Bare and shod feet rest on this bar, which ties two legs of a kitchen stool together for good. Take the middle of the bar as datum.
- The legs' inner faces stand 107.83 mm to each side at the bar's axis, and lean 7 degrees from square to it.
- Each has a flat-floored round socket in line with the bar, 18.5 mm across and 13 mm deep on its axis.
- A foot may press down with 400 N anywhere along the bar.
- It mustn't feel cold to a bare foot, and must stand spills and seasonal humidity.
- Needed: 40,000 a year.

Ash suits a bare foot and glues well into wooden or other porous sockets, so I saw this rung from 19 mm ash rod, turn its ends and lacquer what shows.

For bending I take the span between the middles of the sockets, 229 mm. A 400 N foot at the centre gives 22.9 Nm, and on 673 mm³ that is 34 MPa, about a third of what ash bears.

The rung is 240.7 mm long, 0.5 mm short of each socket's floor, which leaves room for glue. The ends are 18.4 mm across, 0.1 mm under the socket, with a 1 mm lead-in. They are turned over 14.5 mm, although the sockets are only 13 mm deep, because the leaning face makes one side of the mouth reach about 1.1 mm further along the rung. The full rod must not jam there. A 2 mm cone leads back up to 19 mm.

The part in CadQuery (millimetres):

```python
"""Lower side rung."""

from math import cos, radians, tan
import cadquery as cq

FOOTPRINT = 330
SPLAY = 7
LEG = 32
LOWER_CROSS_Z, STAGGER = 175, 28
RUNG_D = 19
GLUE_FIT = 0.1  # side members
SOCKET_D, SOCKET_DEPTH, END_PLAY, LEAD_IN = 18.5, 13, 0.5, 1
RUNG_END_L, RUNG_BLEND = 14.5, 2  # each end is turned to its fit
SLOPE = tan(radians(SPLAY))
LEG_HALF = LEG / 2 / cos(radians(SPLAY))
LOWER_SIDE_Z = LOWER_CROSS_Z + STAGGER


def leg_at(z):
    """From the stool's middle to a leg's centre line, along x or y, at height z."""
    return FOOTPRINT / 2 - LEG_HALF - z * SLOPE


def leg_face(z):
    """The same to the leg's inner faces."""
    return leg_at(z) - LEG_HALF


def rung_length(z):
    """The side rungs leave room for glue."""
    return 2 * (leg_face(z) + SOCKET_DEPTH - END_PLAY)


z = LOWER_SIDE_Z

half, end = rung_length(z) / 2, (SOCKET_D - GLUE_FIT) / 2
outline = [
    (half - RUNG_END_L - RUNG_BLEND, RUNG_D / 2),
    (half - RUNG_END_L, end),
    (half - LEAD_IN, end),
    (half, end - LEAD_IN),
    (half, 0),
]

result = (
    cq.Workplane("XY")
    .polyline([(-x, y) for x, y in outline] + outline[::-1])
    .close()
    .revolve(360, (0, 0, 0), (1, 0, 0))
)
```
